This plate carries the left foot of a walking exoskeleton's wearer, in a shoe. We build 50 a year.

Datum: the plate's top, under the ankle axis, in the middle of the shoe; X to the rear, Y outward.
- The ankle bracket stands on top at Y 70, 27 wide, from X −52 to 19. It has M4 threads at X −34 and 15, Y 60.5 and 79.5. A leg strut's tail dips up to 2 below the plate's top within X −13 to 7, in a fork gap of 14.3. A spring cap as wide as the bracket sits on its nose, ahead of X −52; its lower edge, with R3 corners, hangs 0.5 below the plate's top.
- Film sensors, 20 across and 0.5 thick, lie at X −140 and 12 on the middle line under rubber pucks. Their leads leave on top near X −43, Y 46.
- Strap tabs need M3 threads at X −87 and −61, Y ±36; the heel cup at X 37, Y ±5.5 and X 5, Y ±37.
- A rubber sole is bonded below.

The worst load is 1,000 N upward at X −140, Y 0, with the ankle on its stop. Stay within X −220 to 65 and Y −60 to 95. Keep it light, as it swings at every step.

The load enters in the middle of the shoe and leaves 70 mm to the side, so the plate needs an ear under the bracket, and the ear's root decides the thickness. It is about 91 long. In 9.53 mm plate it sees 53,000 / 1,377 = 38 MPa in bending and about 52 MPa in torsional shear, or 98 MPa combined before the notch at its R8 blend. 7075-T6 yields at about 500.

An R10 blend would be a milder notch, but it would cut 0.4 into the lower corner of the spring cap, which then couldn't sit flat on the bracket. R8 clears the cap by 0.26. It raises the notch's peak stress by a factor of at most √(10 / 8) = 1.12, which matters little at 98 MPa against 500.

The outline is cut by water jet, which needs no tool for 50 a year. A laser would leave fine heat cracks in the edge of 7075, and the ear's blend is loaded at every step. Pockets and sensor seats are then milled, and the holes drilled in a jig.

Five pockets, 6.5 deep from below, take out about 90 g. They lie under toe, inner side and heel, clear of the sensor seats and the tapped holes. No pocket lies on the way from forefoot to ear.

Sensor seats and lead channels are 2.5 deep in the top. One channel crosses the way to the ear and ends 4.5 short of its root. It leaves 7.03 there, so the root's 98 MPa could grow by (9.53 / 7.03)² = 1.84 to about 180 MPa, still far below yield. The strut's tail gets a window of 20 × 14.3. The ankle screws are countersunk from below, so the sole lies flat.

The model, in FreeCAD:

```python
"""Left foot plate. Origin on its underside, under the ankle axis; X to the rear, Z up.

The outer side is -Y here, so Y has the opposite sign to the brief's, and the brief's datum face is at Z 9.53.
"""

import math

import FreeCAD as App
import Part
from FreeCAD import Vector

KNEE_FACE = 152
THICK_PLATE = 9.53
CLEARANCE = {2.5: 2.7, 3: 3.4, 4: 4.5, 5: 5.5, 6: 6.6}
SINK_RATIO = 2.24  # ISO 10642 head over thread
FLANGE_Z = -6
LINK_T = 12
MODULE_OFFSET = LINK_T - FLANGE_Z
GUIDE_T = 12
FOOT_Y, FOOT_HALF, TOE_X, HEEL_X, HEEL_R = 82, 53, -205, 55, 36
FOOT_PLATE_T = THICK_PLATE
EAR_BLEND = 8  # R10 would cut into the lower corner of the spring cap
FOOT_POCKET_DEPTH, FOOT_POCKET_R = 6.5, 7  # under toe, inner side and heel; none on the way from the forefoot to the ear
FOOT_POCKETS = [(-177, -17.5, 34, 29), (-177, 10.5, 34, 15), (-125, -31, 58, 32), (-28, -30, 48, 34), (37.5, -20.5, 21, 17)]  # middle, along the foot and outward, and size
STRUT_Y = KNEE_FACE + MODULE_OFFSET - GUIDE_T - LINK_T / 2  # the wearer's middle plane to the middle of the leg strut
ANKLE_W = 27
FORK_GAP = 14.3
ANKLE_NOSE = -52
ANKLE_BACK = 19
TAIL_WINDOW = (-13, 7)
TAIL_POCKET_R = 2.5
ANKLE_SCREWS = [(x, z) for x in (-34, 15) for z in (-9.5, 9.5)]
SENSOR_D = 20
SENSOR_SEAT = 2.5
SENSOR_X = (-140, 12)
LEAD_CHANNEL = 5
LEAD_EXIT = (-43, 46)
TAB_X = -74
TAB_SCREW_PITCH = 26
TAB_SCREW_IN = 17
WING_TAB_X = 5
HEEL_SCREWS = [(x, k * y) for x, y in ((37, 5.5), (WING_TAB_X, 37)) for k in (-1, 1)]


def drill(places, d, depth):
    return [Part.makeCylinder(d / 2, depth, Vector(x, y, 0)) for x, y in places]


def sink(places, d, wide):
    """Screw head seats in the underside."""
    return [Part.makeCone(wide / 2, d / 2, (wide - d) / 2, Vector(x, y, 0)) for x, y in places]


def countersink(places, d, depth):
    return drill(places, CLEARANCE[d], depth) + sink(places, CLEARANCE[d], SINK_RATIO * d)


def rounded(points):
    """A closed outline through corners (x, y, radius)."""
    arcs = []
    for i, (x, y, r) in enumerate(points):
        p = Vector(x, y, 0)
        before = points[i - 1]
        after = points[(i + 1) % len(points)]
        u = (Vector(before[0], before[1], 0) - p).normalize()
        v = (Vector(after[0], after[1], 0) - p).normalize()
        half = u.getAngle(v) / 2
        reach = r / math.tan(half)
        middle = p + (u + v).normalize() * (r / math.sin(half) - r)
        arcs.append((p + u * reach, middle, p + v * reach))
    edges = []
    for i, (start, middle, end) in enumerate(arcs):
        edges.append(Part.Arc(start, middle, end).toShape())
        edges.append(Part.LineSegment(end, arcs[(i + 1) % len(arcs)][0]).toShape())
    return Part.Face(Part.Wire(edges))


def rounded_box(x, y, length, width, r, height):
    """A block on Z 0 with its middle at (x, y) and rounded upright edges."""
    a, b = length / 2, width / 2
    outline = rounded([(x - a, y - b, r), (x + a, y - b, r), (x + a, y + b, r), (x - a, y + b, r)])
    return outline.extrude(Vector(0, 0, height))


def slot(start, end, width, z, height):
    """A round-ended block between two end centres."""
    a, b = Vector(start[0], start[1], z), Vector(end[0], end[1], z)
    along = (b - a).normalize() * (width / 2)
    side = Vector(-along.y, along.x, 0)
    edges = [
        Part.LineSegment(a - side, b - side).toShape(),
        Part.Arc(b - side, b + along, b + side).toShape(),
        Part.LineSegment(b + side, a + side).toShape(),
        Part.Arc(a + side, a - along, a - side).toShape(),
    ]
    return Part.Face(Part.Wire(edges)).extrude(Vector(0, 0, height))


def foot_outline(out):
    """out: the sign of Y on the foot's outer side."""
    ear = STRUT_Y - FOOT_Y + ANKLE_W / 2 + 2
    toe_corners = [(TOE_X + 62, FOOT_HALF, 60), (TOE_X, 14, 36), (TOE_X, -FOOT_HALF, 42)]
    corners = [(HEEL_X, -FOOT_HALF, HEEL_R), (HEEL_X, FOOT_HALF / 2, HEEL_R), (ANKLE_BACK + 3, ear, 4), (ANKLE_NOSE + 1, ear, 4), (ANKLE_NOSE + 1, FOOT_HALF, EAR_BLEND), *toe_corners]
    return rounded([(x, out * y, r) for x, y, r in corners][::out])


TAB_HOLES = [(TAB_X + j * TAB_SCREW_PITCH / 2, k * (FOOT_HALF - TAB_SCREW_IN)) for j in (-1, 1) for k in (-1, 1)]


def ankle_holes(out):
    return [(x, out * (STRUT_Y - FOOT_Y) + z) for x, z in ANKLE_SCREWS]


out = -1

t = FOOT_PLATE_T
plate = foot_outline(out).extrude(Vector(0, 0, t))

# seats and lead channels of the heel and toe sensors
seat_z = t - SENSOR_SEAT
seats = [Part.makeCylinder(SENSOR_D / 2 + 0.25, SENSOR_SEAT, Vector(x, 0, seat_z)) for x in SENSOR_X]
lead_pocket = (LEAD_EXIT[0], out * 3)
seats.append(slot((SENSOR_X[0], 0), (SENSOR_X[1], 0), LEAD_CHANNEL, seat_z, SENSOR_SEAT))
seats.append(slot((LEAD_EXIT[0], out * LEAD_EXIT[1]), lead_pocket, LEAD_CHANNEL, seat_z, SENSOR_SEAT))
seats.append(Part.makeCylinder(SENSOR_D / 2, SENSOR_SEAT, Vector(*lead_pocket, seat_z)))
plate = plate.cut(seats[0].multiFuse(seats[1:]).removeSplitter())

# the strut's tail dips into this window
plate = plate.cut(rounded_box(sum(TAIL_WINDOW) / 2, out * (STRUT_Y - FOOT_Y), TAIL_WINDOW[1] - TAIL_WINDOW[0], FORK_GAP, TAIL_POCKET_R, t))

for x, y, length, width in FOOT_POCKETS:
    plate = plate.cut(rounded_box(x, out * y, length, width, FOOT_POCKET_R, FOOT_POCKET_DEPTH))

for hole in drill(TAB_HOLES + HEEL_SCREWS, 3, t) + countersink(ankle_holes(out), 4, t):
    plate = plate.cut(hole)

result = plate.removeSplitter()
Part.show(result)
```
